Three current sensors and the lower copper studs of a 600 V breaker need an insulating carrier. Positions count from the middle, the floor and the rear faces of two steel posts, with M6 nuts at ±153.5 mm, height 93. From height 108 up, the posts have flanges that reach 29.5 mm behind these faces and stand 284 mm apart. On each pole, at 0 and ±88.9 mm, three parts end 28.5 mm behind the posts' rear faces: a sensor case for 3.5 mm screws at ±25 mm, heights 116 and 140; a 32 mm wide stud leg tapped M6 at 142 and 167; and a boss of the contact base, M6 at 266. The studs run rearward at 193, and two screws at ±11 mm, height 216, must be reached from behind. Racking pushes each stud forward with 1,500 / 6 = 250 N. Four cable clips need M4 holes at ±24.5 and ±59.5 mm, height 56. It must withstand 2,200 V and fit 330 mm of width; 2,000 a year.

Sensors, studs and upper bosses all end in one plane, so the carrier is a flat plate 5 mm thick that lies against them. It is compression-moulded in BMC, which insulates and forms plate, barriers and ears in one piece.

On each pole a window 40 mm wide, from height 173.5 to 229, lets the stud through and a screwdriver reach the screws at 216. Two M6 screws hold the stud's leg against the 250 N. Lugs on both sides, 0.15 mm clear of it, keep it from turning.

Barriers stand 70 mm forward between the sensors. Side walls screen the outer poles from the steel posts.

The ears reach 28.5 mm forward to the posts. Their screw heads are sunk 20 mm from behind, which leaves 13.5 mm to clamp, so short M6 × 20 screws will do.

A rim and ribs, 9 mm high, stiffen the plate round its windows. The raised foot carries the cable clips.

CAD program (build123d, mm):

```python
"""Lower moulding.

x = 0 is the middle and z = 0 the floor. The posts' rear faces lie at y = 342.5, and y grows rearward."""

import math
from build123d import *

CLEAR = {3: 3.4, 4: 4.5, 5: 5.5, 6: 6.6, 8: 9, 10: 11}
DRAFT = 1
FRAME_IN = 165
POST_Y = 340
POST_BACK = 372
POST_IN = 142
POST_T = 2.5
POST_X = (POST_IN + FRAME_IN) / 2
POLE_PITCH = 88.9
POLES = (-POLE_PITCH, 0, POLE_PITCH)
BARRIERS = (-POLE_PITCH / 2, POLE_PITCH / 2)
STUD_W = 32
UPPER_HALF = 134
LOWER_Y, LOWER_PARTING, LOWER_BACK, RIM_Y = 371, POST_BACK + 1, 376, 385
LOWER_SCREW_Z, LOWER_EAR_Z = 266, 93
SKIRT_HALF, SKIRT_Z, SKIRT_Y, SKIRT_BACK = 101, (11, 105), 377, 382  # the raised panel at the foot of the lower moulding
STUD_SCREWS, STUD_LUG_Z, STUD_LUG = [(0, 142), (0, 167)], (156, 168), 8  # the lower stud's leg is screwed to its moulding, between two lugs
SENSOR_SCREWS = [(x, z) for x in (-25, 25) for z in (116, 140)]
CABLE_CLIPS = [(x, 56) for x in (59.5, 24.5, -24.5, -59.5)]


def front(y):
    """Sketch in (x, z); it extrudes toward -y."""
    return Plane.XZ.offset(-y)


def rear(y):
    """Sketch in (-x, z); it extrudes toward +y."""
    return Plane((0, y, 0), x_dir=(-1, 0, 0), z_dir=(0, 1, 0))


def box(u0, u1, v0, v1, radius=0):
    return [(u0, v0, radius), (u1, v0, radius), (u1, v1, radius), (u0, v1, radius)]


def flipped(corners):
    return [(-c[0], *c[1:]) for c in reversed(corners)]


def both(half):
    return half + flipped(half)


def outline(plane, *polygons):
    """Polygons of corners (u, v) or (u, v, radius)."""
    with BuildSketch(plane) as sketch:
        for corners in polygons:
            spots, rounds = [Vector(c[0], c[1]) for c in corners], []
            for k, (corner, spot) in enumerate(zip(corners, spots)):
                radius = corner[2] if len(corner) > 2 else 0
                back, on = (spots[k - 1] - spot).normalized(), (spots[(k + 1) % len(spots)] - spot).normalized()
                half = math.radians(back.get_angle(on)) / 2
                reach = radius / math.tan(half)
                rounds.append([spot + back * reach, spot + (back + on).normalized() * (radius / math.sin(half) - radius), spot + on * reach] if radius else [spot])
            with BuildLine():
                for k, arc in enumerate(rounds):
                    if (arc[0] - rounds[k - 1][-1]).length > 1e-6:
                        Line(rounds[k - 1][-1], arc[0])
                    if len(arc) == 3:
                        ThreePointArc(*arc)
            make_face()
    return sketch.sketch


def discs(plane, places, diameter):
    with BuildSketch(plane) as sketch:
        with Locations(*places):
            Circle(diameter / 2)
    return sketch.sketch


def holes(plane, places, diameter, depth):
    extrude(discs(plane, places, diameter), depth, mode=Mode.SUBTRACT)


def cut(sketch, depth, taper=0):
    extrude(sketch, depth, taper=taper, mode=Mode.SUBTRACT)


def at_poles(places):
    return [(pole + x, z) for pole in POLES for x, z in places]


edge = [(UPPER_HALF, SKIRT_Z[0] - 3, 4), (UPPER_HALF, 82, 3), (FRAME_IN - 1, 82, 10), (FRAME_IN - 1, 104, 10), (140, 104, 2), (140, 233, 6), (102, 281, 6)]
wall, ear, ears = box(134, 139.8, 84, 226, 1), [(140, 82.2, 1), (FRAME_IN - 1.2, 82.2, 10), (FRAME_IN - 1.2, 103.8, 10), (135, 103.8, 1), (135, 84, 1)], [(-POST_X, LOWER_EAR_Z), (POST_X, LOWER_EAR_Z)]
back, plate, (foot, brow), rib, sill = front(LOWER_BACK), LOWER_BACK - LOWER_Y, SKIRT_Z, BARRIERS[1], 151
inner, lugs = SKIRT_HALF - plate, [x + hand * ((STUD_W + STUD_LUG) / 2 + 0.15) for x in POLES for hand in (-1, 1)]
comb = [(SKIRT_HALF, foot, 4), (SKIRT_HALF, sill + 2), (inner, sill + 2), (inner, brow, 2), (rib + 3, brow, 2), (rib + 3, sill + 2), (rib - 3, sill + 2), (rib - 3, brow, 2)]
cored = [(inner, foot + plate, 3), (inner, brow - plate, 3), (rib + 5, brow - plate, 3), (rib + 5, 70, 3), (rib - 5, 70, 3), (rib - 5, brow - plate, 3)]
with BuildPart() as base:
    extrude(outline(rear(LOWER_PARTING), both(edge)), LOWER_BACK - LOWER_PARTING, taper=DRAFT)
    extrude(outline(front(LOWER_PARTING), both(edge)), LOWER_PARTING - LOWER_Y, taper=DRAFT)
    # Rear: three sunk fields inside a rim, ribs, and a raised panel that is cored from the front
    extrude(outline(rear(LOWER_PARTING), both([(147, sill, 2), (147, 232, 6), (104, 282, 6)])), RIM_Y - LOWER_PARTING, taper=2)
    loft([outline(front(RIM_Y), both([(143.5, 155, 3), (143.5, 230.5, 4), (102, 278, 4)])), outline(back, both([(136, 159, 3), (136, 228, 4), (99, 275, 4)]))], mode=Mode.SUBTRACT)
    extrude(outline(rear(LOWER_BACK), *[[(x - 2.5, 135, 2.2), (x + 2.5, 135, 2.2), (x + 2.5, 279), (x - 2.5, 279)] for x in BARRIERS]), RIM_Y - LOWER_BACK, taper=5)
    fillet(base.edges().group_by(Axis.Y)[-1], 1)
    fillet(base.faces().filter_by_position(Axis.Y, LOWER_BACK - 0.01, LOWER_BACK + 0.01).sort_by(Axis.Z)[-3:].edges(), 1.5)
    extrude(outline(rear(LOWER_BACK), both(comb)), SKIRT_BACK - LOWER_BACK, taper=5)
    cut(outline(rear(LOWER_Y), both(cored)), SKIRT_Y - LOWER_Y, taper=5)
    fillet(base.edges().filter_by_position(Axis.Y, SKIRT_Y - 0.01, SKIRT_Y + 0.01).filter_by_position(Axis.Z, *SKIRT_Z), 1.5)
    cut(discs(front(SKIRT_BACK), [(-64, 92)], 8), 0.6, taper=20)
    # Front: side walls with the ears, and barriers between the sensors
    for corners in (wall, ear):
        extrude(outline(front(LOWER_PARTING), corners, flipped(corners)), LOWER_PARTING - POST_Y - POST_T, taper=DRAFT)
    extrude(outline(front(LOWER_Y), *[box(x - 3, x + 3, 72, 224, 1.5) for x in BARRIERS]), 70, taper=DRAFT)
    extrude(outline(front(LOWER_Y), *[box(x - STUD_LUG / 2, x + STUD_LUG / 2, *STUD_LUG_Z, 1) for x in lugs]), STUD_LUG, taper=DRAFT)
    cut(outline(back, *[box(x - 20, x + 20, 173.5, 229, 4) for x in POLES]), plate, taper=DRAFT)
    holes(back, at_poles(STUD_SCREWS), CLEAR[6], plate)
    holes(back, at_poles([(0, LOWER_SCREW_Z)]), CLEAR[6], plate)
    holes(back, at_poles(SENSOR_SCREWS), 4, plate)
    holes(front(SKIRT_BACK), CABLE_CLIPS, CLEAR[4], plate)
    cut(discs(back, ears, 14), LOWER_BACK - POST_Y - 16, taper=DRAFT)
    holes(rear(POST_Y), ears, CLEAR[6], 20)

result = base.part
```
